- Covers and supports a soft 3 mm lead sheet on the right end of an X-ray chamber, so that nobody touches or dents it.
- Datum: the chamber's spin axis and the top of the deck; y to the rear, z up.
- The chamber's end is 170 mm wide down to z = −31. It then narrows at 45° on both sides to a floor 44 mm wide at z = −94.
- Sheets on the chamber's other faces stand 4.5 mm proud of this outline, and the two on the 45° faces run on past the floor to z = −102. Their ends must be covered too.
- The deck's underside is at z = −8.
- Two vacuum stems, 20 mm across, pass through at (±21, −56). The valve and gauge on them begin at least 10 mm from the chamber.
- M4 threads in the chamber: (±58, −28) and (0, −82).
- 100 a year.

Lead creeps under a screw head, so a stiff sheet has to spread the clamping over its face. Flat 1.5 mm DC01, laser-cut and zinc plated, does that. With the lead it stands 4.5 mm off the chamber and leaves at least 5.5 mm behind the valve and gauge bodies.

The outline follows the chamber's end, grown by 4.5 mm, so it laps the ends of the neighbouring sheets and leaves no open seam at the chamber's corners. The two sloping sheets run on to z = −102. An outline that ended 4.5 mm under the chamber's floor, at z = −98.5, would leave the last 3.5 mm of their ends bare, lead among them. So the 45° edges run on down to z = −102.5, where the lower edge is 39 mm wide. The designer of the lead behind it is asked to take that sheet down to z = −102.5 on the same outline, or a 3 mm gap stays open between those ends and this sheet. It is 179 mm wide and stops at z = −9, 1 mm under the deck. The corners at the top are rounded by 2 mm for the hands that fit it.

The stems pass through 21 mm holes with 0.5 mm all round. The lead has the same holes, so the ring without lead round each stem stays narrow. Three 4.5 mm holes take the M4 screws.

The part in CadQuery (millimetres):

```python
"""Right cladding. x = 0 is its face against the lead, 63 mm to the right of the spin axis."""

from math import sqrt
import cadquery as cq

SKIN = 1.5
DECK_T = 8
CHAMBER_Y = 85
SHEET_LOW = -102.5                                  # the two sloping sheets, whose ends it covers, run on to -102
SAMPLE_Z = -14
PORT_FACE = 72
VALVE_PORT, GAUGE_PORT, LEAD = (-21, -56), (21, -56), 3
SHIELD_SCREWS = [(-58, -28), (58, -28), (0, -82)]
SHIELD_TOP = -DECK_T - 1
CLEAR = {2: 2.4, 2.5: 2.9, 3: 3.4, 4: 4.5, 5: 5.5, 6: 6.6}


def slope_reach(grow=0):
    """How far below the deck the two sloping faces would meet, if they stood so much further out."""
    return (PORT_FACE + grow) * sqrt(2) - SAMPLE_Z


def chamber_side(top=0, grow=0):
    """The chamber's end, grown so far, with its sloping edges run on down to SHEET_LOW."""
    side, low, reach = CHAMBER_Y + grow, SHEET_LOW, slope_reach(grow)
    return [(-side, top), (-side, side - reach), (-reach - low, low), (reach + low, low), (side, side - reach), (side, top)]


t = SKIN
ports = True

plate = (
    cq.Workplane("YZ")
    .polyline(chamber_side(SHIELD_TOP, LEAD + SKIN))
    .close()
    .extrude(t)
    .edges("|X")
    .edges(">Z")
    .fillet(2)
)
plate = plate.faces(">X").workplane(origin=(0, 0, 0)).pushPoints(SHIELD_SCREWS).hole(CLEAR[4])
if ports:
    plate = plate.faces(">X").workplane(origin=(0, 0, 0)).pushPoints([VALVE_PORT, GAUGE_PORT]).hole(21)

result = plate
```
